This plate closes one end of a vehicle's axle and carries a driven wheel: a hub housing on its outer face and a gearbox on its inner face, each with a 70 mm pilot and four screws on a 100 mm circle, M8 for the hub and M6, turned by 45 degrees, for the gearbox. From the wheel's axis, the axle beam (steel tube, 120 wide, 60 high) meets the inner face centred 108 mm up, the frame is 189 mm up, and a pan 194 mm wide inside, its floor 67 mm down, is held by M5 screws at each side, 37 mm below and 63 mm above the axis. The wheel brings 2.8 kN upward 82 mm outboard of the outer face, 1.1 kN sideways at the floor 127 mm down, and 140 N m of drive torque; 400 are needed a year, for wet floors.

Hub and gearbox must share one axis, so a single 70 mm bore right through the plate takes both pilots. The plate is S235, laser cut, then bored, drilled and tapped, and it welds to the beam. Against wet floors it is painted after welding, with the bore, the threads and the seats of hub and gearbox masked.

At 12 mm it holds M8 threads one and a half diameters deep, and has room for M5 threads in its edges. At the beam's lower edge the wheel bends it with 2.8 kN × 88 mm + 1.1 kN × 205 mm = 472 N m. The plate is 194 mm wide, but the beam holds it over 120 mm only. Over that width it is 164 MPa, against a yield of 235.

Width and lower edge follow the pan. The top ends 6 mm above the beam, which leaves a ledge for the weld, and the upper corners are cut off.

The model, in build123d:

```python
"""Axle end plate, about the wheel's axis: y is up, z = 0 is the outer face, and DOWN looks through the plate to the gearbox."""

import math
from build123d import *

PLATE = 3
BELLY_Z = 57
WHEEL_D = 254
AXLE_PLATE = 12
PAN_HALF = 100
BEAM_H = 60
PIVOT_Z = 235
PAN_SCREW_Z = (90, 190)
HUB_PILOT = 70
HUB_CIRCLE = 100
SERVO_400 = (60, 50, 70, 5, 14, 30, 150)
GEARBOX_90 = (90, 70, 100, 6, 20, 110, SERVO_400)
PITCH = {3: 0.5, 4: 0.7, 5: 0.8, 6: 1, 8: 1.25, 10: 1.5, 12: 1.75, 13.16: 1.337, 20.96: 1.814}
ADD, CUT = Mode.ADD, Mode.SUBTRACT
DOWN = (0, 0, -1)
SIDES = (-1, 1)


def polar(radius, angle, about=(0, 0)):
    return about[0] + radius * math.cos(math.radians(angle)), about[1] + radius * math.sin(math.radians(angle))


def ring(diameter, count, z=0, first=0):
    """Points on a bolt circle."""
    return [(*polar(diameter / 2, first + 360 * k / count), z) for k in range(count)]


def facing(spot, way):
    return Plane(origin=spot, z_dir=way).location


def pegs(diameter, spots, way, length, mode=ADD):
    with Locations(*[facing(spot, way) for spot in spots]):
        Cylinder(diameter / 2, length, align=(Align.CENTER, Align.CENTER, Align.MIN), mode=mode)


def holes(diameter, spots, way, depth):
    pegs(diameter, spots, way, depth, CUT)


def seat(diameter, mouth, floor):
    """A bore for a bearing or a pilot, with its lead-in."""
    turned([(0, mouth), (diameter + 1, mouth), (diameter, mouth + math.copysign(0.5, floor - mouth)), (diameter, floor), (0, floor)], CUT)


def blind_threads(size, spots, way, depth):
    """Tapped holes, with the core drilled three pitches deeper."""
    holes(size, spots, way, depth)
    holes(round(size - PITCH[size], 1), spots, way, depth + 3 * PITCH[size])


def shape(points, radius=0):
    """A polygon with rounded corners; a third number is that corner's own radius."""
    with BuildSketch() as sketch:
        with BuildLine():
            Polyline([p[:2] for p in points], close=True)
        make_face()
        for p in points:
            if r := p[2] if len(p) > 2 else radius:
                fillet(sketch.vertices().sort_by_distance((*p[:2], 0))[0], r)
    return sketch.sketch


def prism(sketch, axis, span, mode=ADD):
    """Extrudes a sketch along an axis; it is drawn in y and z for "x", x and z for "y", x and y for "z"."""
    low, high = (-span / 2, span / 2) if isinstance(span, (int, float)) else sorted(span)
    plane = {"x": Plane.YZ.offset(low), "y": Plane.XZ.offset(-high), "z": Plane.XY.offset(low)}[axis]
    extrude(plane * sketch, amount=high - low, dir=plane.z_dir, mode=mode)


def turned(profile, mode=ADD):
    """Revolves a profile of (diameter, z) points about z."""
    revolve(Plane.XZ * shape([(p[0] / 2, *p[1:]) for p in profile]), Axis.Z, mode=mode)


half, low, top = PAN_HALF - PLATE, BELLY_Z + PLATE - WHEEL_D / 2, PIVOT_Z + BEAM_H / 2 + 6 - WHEEL_D / 2
with BuildPart() as plate:
    prism(shape([(-half, low), (half, low), (half, top - 45), (half - 28, top), (28 - half, top), (-half, top - 45)], 6), "z", (-AXLE_PLATE, 0))
    seat(HUB_PILOT, 0, -AXLE_PLATE)
    holes(8, ring(HUB_CIRCLE, 4), DOWN, AXLE_PLATE)
    holes(6, ring(GEARBOX_90[2], 4, first=45), DOWN, AXLE_PLATE)
    for s in SIDES:
        blind_threads(5, [(s * half, z - WHEEL_D / 2, -AXLE_PLATE / 2) for z in PAN_SCREW_Z], (-s, 0, 0), 12)

result = plate.part
```
